The lower rotor of our toy helicopter turns on a nickel-plated brass tube, 2.0 mm in diameter. Please design the bearing at its lower end.

Take the underside of the moulded acetal housing as datum. The housing has a 2.95 mm bore, 2.1 mm deep upward. Below, a nylon gear on the tube turns with its flat top face 0.6 mm under the datum. In flight that face pushes up on the bearing with the lift of both rotors, 0.38 N at most, at up to 3,000 rpm. Leave the gear about 0.2 mm of float.

The tube's centre sets a module 0.3 gear mesh, so the play on diameter must be smaller than a moulded bore can hold, which is 0.12 mm. The tube is passed through from above during hand assembly. Dry indoor use; 500,000 a year.

A turned bush holds a tighter bore than a moulded one: 2.05 mm on the 2.0 mm tube, or 0.05 mm of play. Free-cutting C360 brass turns fast from bar, which counts at half a million a year.

The body is 3.0 mm across for a 0.05 mm press in the housing. It stands 2.0 mm into the 2.1 mm seat, so it never bottoms before the flange does.

The flange, 3.8 mm across and 0.4 mm thick, does two jobs. It passes the lift into the housing without relying on the press fit, and it leaves 0.2 mm over the gear. The thrust is small: 0.38 N on about 8 mm² is 0.05 MPa, sliding at roughly 0.5 m/s.

Chamfers of 0.15 mm lead the bush into its housing and the tube into the bore.

CAD program (FreeCAD, mm):

```python
"""Bush, flange down. z = 0 is the flange's lower face; the housing's underside, the brief's datum, lies at z = 0.4."""

import FreeCAD as App
import Part
from FreeCAD import Vector

LEAD_IN = 0.3
BUSH_D, BUSH_L, BUSH_FLANGE_D, BUSH_FLANGE_T, BUSH_BORE, BUSH_CHAMFER = 3, 2.4, 3.8, 0.4, 2.05, 0.15
DOWN = Vector(0, 0, -1)


def funnel(mouth, way, d, size=LEAD_IN):
    """The lead-in at the mouth of a hole of diameter d that runs along way."""
    return Part.makeCone(d / 2 + size, d / 2, size, mouth, way)


bush = Part.makeCylinder(BUSH_FLANGE_D / 2, BUSH_FLANGE_T)
bush = bush.fuse(Part.makeCylinder(BUSH_D / 2, BUSH_L)).removeSplitter()
bush = bush.makeChamfer(BUSH_CHAMFER, [e for e in bush.Edges if e.BoundBox.ZMin > BUSH_L - 0.01])
bush = bush.cut(Part.makeCylinder(BUSH_BORE / 2, BUSH_L))
bush = bush.cut(funnel(Vector(0, 0, BUSH_L), DOWN, BUSH_BORE, BUSH_CHAMFER))

result = bush.removeSplitter()
Part.show(result)
```
